- This piece lines the hollow turn axis of a robot and keeps gear grease away from the cables that rise through it.
- Datum: underside of the base's floor, z = 0, with the turn axis as centre.
- Base: bore of 70 mm from z 0 to 20, with an O-ring seat at its lower edge; three M4 threads on an 85 mm circle, open below.
- The reducer's fixed output and its turning centre gear surround it with a 72 mm bore.
- A lip seal for a 70 mm shaft sits in the turning head from z 144 to 150. The head is lowered with the seal already in it, and the tube then enters from below.
- Two plastic cable liners, 64.1 mm across, are pressed in, one from each end.
- Bolt heads under the floor leave a circle of 117 mm free.
- Motion at the seal: half a turn each way, up to 33 rpm. No load but the cables' rubbing.

Between the 72 mm gear bore and the 64.1 mm liners there is room for a wall of 3 mm. I turn the tube from hollow C45 bar, 69.96 outside and 64 inside. That leaves 1 mm to the turning gear and gives the liners a press of 0.1. At 33 rpm the seal's lip can run on plain, unhardened steel.

The tube reaches up to z 155, so it passes right through the seal. It enters that seal blind, from below, and a square edge would fold the lip. So the last 7 mm taper to 66, a cone of 16° a side. The cone starts at z 148, above the line where the lip runs.

A flange 98 across and 4 thick closes the O-ring's seat and takes the three screws; it stays 9.5 mm inside the bolt heads. The steel is left bare.

CAD program (CadQuery, mm):

```python
"""Cable tube."""

import cadquery as cq

EDGE_BREAK = 0.5
FINE_BREAK = 0.3
PILOT_PLAY = 0.04
CLEAR = {3: 3.4, 4: 4.5, 5: 5.5, 6: 6.6, 8: 9, 10: 11, 12: 13.5, 16: 18}

FLOOR_Z = 68
TUBE_D, TUBE_BORE, TUBE_FLANGE, TUBE_FLANGE_T = 70, 64, 98, 4
TUBE_SCREWS, TUBE_SCREW_CIRCLE, TUBE_SCREW_FIRST = 3, 85, 60
TURN_MOTOR_Z = 222

TUBE_L, TUBE_CONE_D, TUBE_CONE_L = TURN_MOTOR_Z + 1 - FLOOR_Z, 66, 7


def make_cable_tube():
    flange_r, bore_r, cone_r = TUBE_FLANGE / 2, TUBE_BORE / 2, TUBE_CONE_D / 2
    tube_r = (TUBE_D - PILOT_PLAY) / 2
    # The cone is set out from the full tube diameter, and starts where it meets the pilot
    cone_z = TUBE_L - TUBE_CONE_L * (tube_r - cone_r) / (TUBE_D / 2 - cone_r)

    tube = (
        cq.Workplane("XZ")
        .polyline([
            (bore_r + FINE_BREAK, -TUBE_FLANGE_T),
            (flange_r - FINE_BREAK, -TUBE_FLANGE_T),
            (flange_r, -TUBE_FLANGE_T + FINE_BREAK),
            (flange_r, -EDGE_BREAK),
            (flange_r - EDGE_BREAK, 0),
            (tube_r, 0),
            (tube_r, cone_z),
            (cone_r, TUBE_L),
            (bore_r + FINE_BREAK, TUBE_L),
            (bore_r, TUBE_L - FINE_BREAK),
            (bore_r, -TUBE_FLANGE_T + FINE_BREAK),
        ])
        .close()
        .revolve(360, (0, 0), (0, 1))
    )

    # Screw holes
    screw_holes = (
        cq.Workplane("XY", origin=(0, 0, -TUBE_FLANGE_T))
        .polarArray(TUBE_SCREW_CIRCLE / 2, TUBE_SCREW_FIRST, 360, TUBE_SCREWS)
        .circle(CLEAR[4] / 2)
        .extrude(TUBE_FLANGE_T + 0.5)
    )
    return tube.cut(screw_holes)


result = make_cable_tube()
```
